Please design the seal for the door of an electrical box on a workshop machine. It keeps out dust and drips. Take the middle of the box's mouth as the datum. The seal lies on a flat steel rim whose opening reaches ±300 mm in height and ±99 in width. At the top a drip hood stands up from the rim, with its inner face at +314. The door is a shallow pan with 2 mm walls. Its bare edge meets the seal between 308 and 310 mm from the middle in height, and between 107 and 109 in width, all round. Shut, that edge stops 2.8 mm above the rim. Two light spring catches close the door, so the seal must yield easily. One per machine, 20 a year.

A thin sheet edge needs something soft to sink into, and light catches rule out solid rubber. I use closed-cell foam, which does not soak up water. At 4 mm thick it is pressed to 2.8 mm, so it gives 1.2 mm, or 30%.

The strip is 9 mm wide. Its outside measures 624 x 222 mm, which puts the door's edge 2 mm inside the outer border and leaves 5 mm of foam inward. A door that hangs a little off moves one edge inward and the opposite one outward, so it may be off by 2 mm at most. The inner border, 606 x 204 mm, stays 3 mm back from the rim's opening, and the top stays 2 mm clear of the hood.

It is laser cut as one closed frame, so there is no joint at a corner to leak. It has no holes and is glued to the rim.

CAD program (CadQuery, mm):

```python
"""Box gasket, drawn lying flat: the box's height runs along x, and z = 0 is the rim's face."""

import cadquery as cq

SHEET = 2  # boxes, doors and panels
BOX = (632, 230, 110)
GASKET_T = 4
GASKET_W = 9

size = BOX

length, width = [side_length - 4 * SHEET for side_length in size[:2]]

opening = (
    cq.Workplane("XY")
    .rect(length - 2 * GASKET_W, width - 2 * GASKET_W)
    .extrude(GASKET_T)
    .edges("|Z")
    .fillet(2)
)

result = (
    cq.Workplane("XY")
    .rect(length, width)
    .extrude(GASKET_T)
    .edges("|Z")
    .fillet(2)
    .cut(opening)
)
```
